On a drill press attachment, a slit neck of 61.95 mm outside diameter must be squeezed onto a 50 mm quill so that it doesn't slip under 2,800 N of axial drilling thrust. Design the piece that squeezes it: the neck offers 22 mm of height above a 64 mm shoulder, the user tightens and slackens it with a hex key, and it must not drop or turn on the neck while slack. The shop needs 400 a year, and they will meet chips and cutting fluid.

With friction of 0.12, holding 2,800 N takes a ring tension of 2,800 / (0.12 x 2π) = 3.7 kN. One M8 screw gives about 10 kN at 16 N m, which leaves plenty for bending the neck.

The ring is ductile iron, sand cast with 1° of draft, bored to 62 mm and 83 mm across, so its wall is about 10 mm. It is 22.5 mm high, to use the whole neck. The lugs are cast in one block and parted last by a 2 mm slit, so the ring is still closed while it is bored.

The screw crosses 41 mm from the axis, which leaves 5.5 mm of metal between its clearance hole and the bore. One lug is tapped and the other has a 14 mm recess for the head. Two M5 holes on the far side take set screws that bear on the neck and keep the slack ring in place.

The part in FreeCAD (millimetres):

```python
"""Collar."""

from math import acos, cos, degrees, radians, sin, sqrt, tan

import FreeCAD as App
import Part
from FreeCAD import Vector

front = -90
cast_round = 2
draft = 1
seat_d = 62
slit_w = 2
collar_d = 83
collar_h = 22.5
lug_w = 52
lug_y = 52
lug_r = 4
clamp_d = 8
clamp_y = 41
clamp_seat = 16
clamp_hole = 9
clamp_bore = 14
grub_d = 5
grub_angles = (front - 47, front + 47)


def radial(r, angle, z):
    """The place on a round wall whose z axis points outward."""
    return App.Placement(Vector(0, 0, 0), App.Rotation(Vector(0, 0, 1), angle)) * App.Placement(
        Vector(r, 0, z), App.Rotation(Vector(0, 1, 0), 90)
    )


def arc(x, y, z, r, start, end):
    """Level arc about (x, y, z) from one angle to another."""
    points = [
        Vector(x + r * cos(radians(a)), y + r * sin(radians(a)), z)
        for a in (start, (start + end) / 2, end)
    ]
    return Part.Arc(*points).toShape()


def outline(grown, inset, z):
    """Outline of ring and lug at height z, drawn in by inset."""
    ring_r = collar_d / 2 + grown
    side = lug_w / 2 + grown
    end = lug_y + grown
    neck_x = side + lug_r
    neck_y = sqrt((ring_r + lug_r) ** 2 - neck_x**2)
    neck_a = degrees(acos(neck_x / (ring_r + lug_r)))
    corner_x = side - lug_r
    corner_y = end - lug_r

    ring = arc(0, 0, z, ring_r - inset, 180 - neck_a, 360 + neck_a)
    right_neck = arc(neck_x, neck_y, z, lug_r + inset, 180 + neck_a, 180)
    right_corner = arc(corner_x, corner_y, z, lug_r - inset, 0, 90)
    left_corner = arc(-corner_x, corner_y, z, lug_r - inset, 90, 180)
    left_neck = arc(-neck_x, neck_y, z, lug_r + inset, 0, -neck_a)

    right = Part.makeLine(
        Vector(side - inset, neck_y, z), Vector(side - inset, corner_y, z)
    )
    top = Part.makeLine(
        Vector(corner_x, end - inset, z), Vector(-corner_x, end - inset, z)
    )
    left = Part.makeLine(
        Vector(inset - side, corner_y, z), Vector(inset - side, neck_y, z)
    )
    return Part.Wire(
        [ring, right_neck, right, right_corner, top, left_corner, left, left_neck]
    )


def collar_casting(stock=0):
    """Ring and lug, drafted from the underside, which may carry machining stock."""
    grown = stock * tan(radians(draft))
    inset = (collar_h + stock) * tan(radians(draft))
    body = Part.makeLoft(
        [outline(grown, 0, -stock), outline(grown, inset, collar_h)], True, True
    )
    rim = [e for e in body.Edges if e.BoundBox.ZMin > collar_h - 0.1]
    return body.makeFillet(cast_round, rim)


collar = collar_casting()
collar = collar.cut(Part.makeCylinder(seat_d / 2, collar_h))
collar = collar.cut(Part.makeBox(slit_w, lug_y, collar_h, Vector(-slit_w / 2, 0, 0)))

for d, start in ((clamp_d, -lug_w / 2), (clamp_hole, 0), (clamp_bore, clamp_seat)):
    hole = Part.makeCylinder(d / 2, lug_w)
    hole.Placement = App.Placement(
        Vector(start, clamp_y, collar_h / 2), App.Rotation(Vector(1, 1, 1), 120)
    )
    collar = collar.cut(hole)

for a in grub_angles:
    hole = Part.makeCylinder(grub_d / 2, collar_d / 4, Vector(0, 0, 0), Vector(0, 0, -1))
    hole.Placement = radial(collar_d / 2, a, collar_h / 2)
    collar = collar.cut(hole)

result = collar
Part.show(result)
```
